In the rear bay of an instrument, two fans and a circuit board need a bed, and the air needs a path from the left wall to the rear vents. 1,200 sets a year; assembled from above without screws.

Datum: module centre (x), rear panel's inside (y, forwards), chassis floor (z).

- Bay: x ±157, y 0–78.
- Power supply, already in place: x −152 to 34, y 0–78, z 0–66.
- Board: x ±140, underside at z 130.8.
- Intake fan, 60 × 60 × 25: x −125 to −100, y 9–69, z 70.8–130.8. Wall slots: y 14–64, z 79–125.
- Exhaust fan, same size, standing on the floor first: x 65–125, y 7–32, z 0–60; vents behind it.
- Motor and belt: x 98 to the right wall, y 46 forwards, z 0–52.
- Leads rise at the right front corner. The fans' own leads leave forwards just under the board, at x −113 and 56, z 125.
- An upper cover locates by 6.2 mm pegs, 6 mm deep, at (147, 32) and (−147, 8).

One block of moulded foam can be bracket, duct and vibration mount at once. The beads are steamed in a two-part mould, so every pocket opens straight up or down, with 1° of draft on the ducts.

The left half sits on the supply's top; the right half reaches the floor. The intake fan drops into its pocket from above. The exhaust fan's pocket opens downwards, so the block is lowered over it. Both pockets are made to the fan's 60 mm and widen by 0.5° towards their mouths.

The intake channel is 50 mm wide, so 5 mm of foam overlaps the fan's frame on each side and limits air slipping round it. Behind the fan the channel runs on under the board. A shaft of about 41 × 36 mm then takes the air down beside the supply to the exhaust fan.

The motor's corner is cut out up to z 66, and a second recess above it takes the leads. Two 6.3 mm holes receive the cover's pegs, and two notches in the front edge let the fans' leads out.

Between the exhaust fan and the motor there are only 14 mm. The recess ends at y 44 and the chamber in front of the fan begins at y 38: this leaves 6 mm of foam between them, and the motor clears by 2 mm at the floor and 1 mm at its top. With a chamber from y 42 and a recess to y 38, they would break into each other over 29 × 58 mm. That is more than the shaft's section, and the fan would draw much of its air past the motor instead of from the left wall. The price is a chamber only 6 mm deep, though the fan faces the open shaft over 22 of its 60 mm.

The part in CadQuery (millimetres):

```python
"""Lower foam. Bridges the supply, beds the fans and the main board, and leads the air from the left wall to the rear vents.
Origin: the module's centre, at its underside; y runs to the rear. The brief's datum lies at y 212 and z 11.2, and its y runs forwards."""

import math
import cadquery as cq

SHEET = 1.2
CHASSIS_Z = (10, 190)
FLOOR = CHASSIS_Z[0] + SHEET
PORT_Z = 150
PORT_RISE = 6.4
BOARD_T = 1.6
MAIN_Z = PORT_Z - PORT_RISE - BOARD_T
SUPPLY_X = (-152, 34)
SUPPLY_H = 66
FAN, FAN_T = 60, 25
MAIN_FAN_AT, EXHAUST_FAN_AT = (-125, 173, MAIN_Z - FAN / 2), (95, 180, FLOOR + FAN / 2)
FOAM_X, FOAM_Y, FOAM_PEGS = 154, (135, 211), [(147, 180), (-147, 204)]
SOCKET_Y = 146
MAIN_SOCKETS = {"main fan": -113, "supply": -97, "slide": -25, "card": 14, "leak": 40, "exhaust fan": 56,
                "x encoder": 73, "x motor": 90, "code": 107, "lock": 126}
FRAME_X = (-153, 137)
X_SPINDLE = (44, 22)
BELT_PITCH = 2
X_BELT = 240
SMALL_TEETH = 20
X_SPAN = (X_BELT - SMALL_TEETH * BELT_PITCH) / 2
X_BELT_RISE = 8                             # degrees
X_MOTOR = (X_SPINDLE[0] + X_SPAN * math.cos(math.radians(X_BELT_RISE)), X_SPINDLE[1] + X_SPAN * math.sin(math.radians(X_BELT_RISE)))


def both(half, centre=0):
    return centre - half, centre + half


def mid(span):
    return (span[0] + span[1]) / 2


def pad(x, y, z, r=0, draft=0):
    """A block between limits, extruded from the first limit of z to the second, with corner radius r; with draft it narrows towards the end."""
    plan = cq.Sketch().rect(x[1] - x[0], y[1] - y[0])
    if r:
        plan = plan.vertices().fillet(r).reset()
    return (
        cq.Workplane("XY", origin=(mid(x), mid(y), z[0]))
        .placeSketch(plan)
        .extrude(z[1] - z[0], taper=draft)
    )


def fan_pocket(x, y, bottom, mouth, draft=0.5):
    """A pocket with the given limits at its bottom, widening towards its mouth."""
    grow = abs(mouth - bottom) * math.tan(math.radians(draft))
    return pad((x[0] - grow, x[1] + grow), (y[0] - grow, y[1] + grow), (mouth, bottom), draft=draft)


level = FLOOR + SUPPLY_H
(mx, my, mz), (ex, ey, ez) = MAIN_FAN_AT, EXHAUST_FAN_AT
foam = (
    pad(both(FOAM_X), FOAM_Y, (level, MAIN_Z), r=5, draft=1)
    .union(pad((SUPPLY_X[1] + 2, FOAM_X), FOAM_Y, (level, FLOOR), r=5, draft=1))
    .cut(fan_pocket((mx, mx + FAN_T), both(FAN / 2, my), mz - FAN / 2, MAIN_Z))
    .cut(pad((-FOAM_X - 5, ex + 35), both(25, my), (MAIN_Z, level + 9), r=3, draft=1))
    .cut(pad((SUPPLY_X[1] + 12, ex - 8), (FOAM_Y[0] + 14, ey + 5), (MAIN_Z, level), r=3, draft=1))
    .cut(pad((SUPPLY_X[1] + 12, ex - 8), (FOAM_Y[0] + 14, ey + 5), (FLOOR, level), r=3, draft=1))
    .cut(pad(both(FAN / 2 - 3, ex), (ey - 6, FOAM_Y[1] + 5), (FLOOR, ez + FAN / 2 - 2), draft=1))  # 6 of foam part it from the motor's recess
    .cut(fan_pocket(both(FAN / 2, ex), (ey, ey + FAN_T), ez + FAN / 2, FLOOR))
    .cut(pad((FRAME_X[1] - 44, FOAM_X + 5), (FOAM_Y[0] - 5, X_MOTOR[0] + 25), (FLOOR, level), r=3, draft=1))
    .cut(pad((FRAME_X[1] + 4, FOAM_X + 5), (FOAM_Y[0] - 5, SOCKET_Y + 2), (MAIN_Z, level), r=3, draft=1))
)
for name in ("main fan", "exhaust fan"):
    foam = foam.cut(pad(both(4, MAIN_SOCKETS[name]), (FOAM_Y[0] - 5, my), (MAIN_Z, MAIN_Z - 10), draft=1))
pegs = cq.Workplane("XY", origin=(0, 0, MAIN_Z)).pushPoints(FOAM_PEGS).circle(6.3 / 2).extrude(-8, taper=1)

result = foam.cut(pegs)
```
